On a rolling warehouse ladder the lowest step hinges at its back, and its front edge comes down on a cross member that joins two steel side plates, 592 mm apart. The member's top must lie 216 mm above the floor, and it takes the whole 1,560 N of a climber who stands on the front edge in the middle, and 1.5 times that without lasting bend. Two 54 mm wide pedals, 210 mm to each side of the middle, swing up against it from below, and two small springs are anchored to its back 255 mm from the middle; the ladder works indoors, and 1,000 are needed a year.

This is a short beam with flat things landing on it from above, below and behind, so a square tube suits it better than a round one. I take 25.4 mm S355 tube with a 2.1 mm wall, sawn square to 592 mm and welded to the plates at both ends.

Taken as freely supported, it sees 1,560 x 592 / 4 = 231 N m. On a section modulus of about 1,315 mm³ that is 176 MPa, and 263 at 1.5 times, against 355. The welded ends only help.

Welding closes both ends, so the tube needs a vent for the heat of welding and coating. One 4 mm hole goes through the lower wall, 230 mm from the middle, where the bending is small.

The model, in FreeCAD:

```python
"""Cross tube, lengthwise along z, with its centre at the origin; y is up, so its top is at y = 12.7."""

import FreeCAD as App
import Part
from FreeCAD import Vector

TUBE, WALL, TUBE_R = 25.4, 2.1, 3.2  # 1 in square tube: side, wall, corner radius
HALF = TUBE / 2
PLATE = 3.04
VENT = 4
VENT_Z = 230  # near a tube's end, where it bends least
TREAD_W = 598
INNER_X = TREAD_W / 2  # inner face of the ladder's side tubes
PLATE_X = INNER_X - PLATE  # inner face of the plates on them
PANEL_W = 2 * PLATE_X


length = PANEL_W


def rounded_bar(side, radius):
    bar = Part.makeBox(side, side, length, Vector(-side / 2, -side / 2, -length / 2))
    corners = [e for e in bar.Edges if e.BoundBox.ZLength > length / 2]
    return bar.makeFillet(radius, corners)


bore = rounded_bar(TUBE - 2 * WALL, TUBE_R - WALL)
vent = Part.makeCylinder(VENT / 2, HALF, Vector(0, 0, VENT_Z), Vector(0, -1, 0))

tube = rounded_bar(TUBE, TUBE_R).cut(bore).cut(vent)

result = tube
Part.show(result)
```
